At each end of a 3 V handset, a cell contact is riveted to an insulating plate. Behind that plate is the steel end of the case. Design the sheet that goes between, so that the rivet can't touch steel.

Positions are from the middle of the case's seam line, looking along the case:
- The trough's side walls are 20.7 mm to each side and its floor is 22.2 mm down. Facets at 54° join them: they meet the floor 14.65 mm to each side, and the corners are rounded to 5.6 mm inside. Above the seam the lid leaves room.
- The contact's rivet is 4.2 mm down, in the middle. Its set end is 4.5 mm across and stands 0.4 mm out of the plate toward this sheet.
- Two 3 mm studs, 15.5 mm to each side and 7 mm down, clamp the stack.
- The cells' spring presses on the other end of the stack.

Two go into each handset: 120,000 a year.

This is a flat spacer that doesn't conduct, so it is cut from 1 mm fibre board on a steel-rule die.

The rivet's end needs somewhere to go, or the sheet would rock on it and the studs would bow the stack. A 6 mm hole clears its 4.5 mm by 0.75 mm all round. The end is 0.4 mm high in a 1 mm sheet, which leaves 0.6 mm of air before the steel.

The outline follows the trough with 0.4 mm to spare, so the sheet drops in yet covers the end. The hole's edge comes within 1.2 mm of the seam line, where a straight top would leave a weak strip. A round hump of 7.5 mm radius about the rivet rises 3.3 mm above the seam and leaves 4.5 mm of board round the hole.

Two 3.1 mm holes take the studs and locate the sheet. It is the same left and right, so it can go in either way round.

The model, in build123d:

```python
"""Back insulator."""

import math
from collections import namedtuple
from build123d import *

def sin(angle):
    return math.sin(math.radians(angle))


def cos(angle):
    return math.cos(math.radians(angle))


def tan(angle):
    return math.tan(math.radians(angle))


def polar(length, angle):
    return Vector(length * cos(angle), length * sin(angle))


RUN = 0.1  # play of a shaft in a punched hole
CASE_W = 42
CASE_H = 45
CASE_T = 0.3
CASE_FLAT, CASE_FACET, CASE_BEND_R = 14.8, 54, 5.6  # half the floor to its corner, and the slope of the facet beside it
CELL_D = 34.2
CLIP_T = 0.4
LINER_T = 0.5
STUD_D = 3
STUD_Y = 15.5
STUD_Z = -7
KEY_R = 7
KEY_HOLE = 3
FIBRE_T = 1
Flat = namedtuple("Flat", "sketch thick bends", defaults=((),))


def allowance(angle, radius, thick, kind="fold"):
    """The length of flat that a bend takes; a tab is turned over without being stretched."""
    return math.radians(abs(angle)) * (radius + thick * (0.5 if kind == "tab" or radius > 3 * thick else 0.43 if radius > thick else 0.38))


def bend_frame(bend):
    return Pos(*bend.at) * Rot(0, 0, bend.way)


def panels_of(flat, bends):
    """The flat panels between the bends, and each bent strip with the two panels that it joins."""
    lengths = [allowance(b.angle, b.radius, flat.thick, b.kind) for b in bends]
    zones = [bend_frame(b) * Pos(length / 2, 0) * Face.make_rect(length, b.width) for b, length in zip(bends, lengths)]
    panels = flat.sketch.cut(*zones).faces() if zones else flat.sketch.faces()
    strips = []
    for bend, zone, length in zip(bends, zones, lengths):
        step = polar(length / 2 + 0.02, bend.way)
        for strip in (flat.sketch & zone).faces():
            ends = [next((k for k, panel in enumerate(panels) if panel.is_inside(strip.center() + step * way)), None) for way in (-1, 1)]
            strips.append((bend, (bend_frame(bend).inverse() * strip).bounding_box(), *ends))
    return panels, strips


def outline(corners, radius=0):
    """A face through corners (x, y) or (x, y, radius), rounded at each."""
    corners = [(Vector(c.X, c.Y), radius) if isinstance(c, Vector) else (Vector(c[0], c[1]), c[2] if len(c) > 2 else radius) for c in corners]
    if sum(a.cross(b).Z for (a, _), (b, _) in zip(corners, corners[1:] + corners[:1])) < 0:
        corners.reverse()
    ends, edges = [], []
    for (before, _), (at, r), (after, _) in zip(corners[-1:] + corners, corners, corners[1:] + corners[:1]):
        back, on = (before - at).normalized(), (after - at).normalized()
        half = back.get_angle(on) / 2
        ends.append((at + back * (r / tan(half)), at + on * (r / tan(half))))
        if r:
            edges.append(Edge.make_three_point_arc(ends[-1][0], at + (back + on).normalized() * (r / sin(half) - r), ends[-1][1]))
    edges += [Edge.make_line(a[1], b[0]) for a, b in zip(ends, ends[1:] + ends[:1])]
    face = Face(Wire(edges))
    return face if face.normal_at().Z > 0 else -face


CASE_R = CASE_BEND_R + CASE_T
FACET_TOP = (CASE_W / 2 - CASE_FLAT) * tan(CASE_FACET) - CASE_H / 2
CELL_Z = CASE_T + CLIP_T + LINER_T + CELL_D / 2 - CASE_H / 2
STUD_HOLE = STUD_D + RUN


def case_section(less=0, top=0):
    """The end of one half of the case, that much inside its outline: X across, Y up to the seam."""
    half = [(CASE_W / 2 - less, top, 0.4), (CASE_W / 2 - less, FACET_TOP + less * tan(45 - CASE_FACET / 2), CASE_R - less), (CASE_FLAT - less * tan(CASE_FACET / 2), less - CASE_H / 2, CASE_R - less)]
    return outline(half + [(-y, z, r) for y, z, r in half[::-1]])


def flat_insulator(bore, keyed):
    with BuildSketch() as flat:
        add(case_section(CASE_T + 0.4))
        with Locations((0, CELL_Z)):
            Circle(7.5)
            Circle(bore / 2, mode=Mode.SUBTRACT)
        with Locations((-STUD_Y, STUD_Z), (STUD_Y, STUD_Z)):
            Circle(STUD_HOLE / 2, mode=Mode.SUBTRACT)
        if keyed:
            with Locations((0, CELL_Z - KEY_R)):
                RectangleRounded(KEY_HOLE, KEY_HOLE + 0.4, 0.5, mode=Mode.SUBTRACT)
    return Flat(flat.sketch, FIBRE_T)


def flat_back_insulator():
    return flat_insulator(2 * STUD_D, False)


flat = flat_back_insulator()
tabs_set = True

panels, strips = panels_of(flat, [b for b in flat.bends if tabs_set or b.kind != "tab"])
places = {k: Location() for k in range(len(panels)) if all(k != child for *_, child in strips)}
solids = []
for bend, box, parent, child in strips:
    centre = flat.thick + bend.radius if bend.angle > 0 else -bend.radius
    frame = places[parent] * bend_frame(bend)
    section = Face(Wire.make_polygon([(0, box.min.Y, 0), (0, box.max.Y, 0), (0, box.max.Y, flat.thick), (0, box.min.Y, flat.thick)]))
    solids.append(frame * Solid.revolve(section, abs(bend.angle), Axis((0, 0, centre), (0, -bend.angle, 0))))
    places[child] = frame * Pos(0, 0, centre) * Rot(0, -bend.angle, 0) * Pos(-box.size.X, 0, -centre) * bend_frame(bend).inverse()
solids += [places[k] * Solid.extrude(panel, (0, 0, flat.thick)) for k, panel in enumerate(panels)]
with BuildPart() as sheet:
    add(solids)

result = sheet.part
```
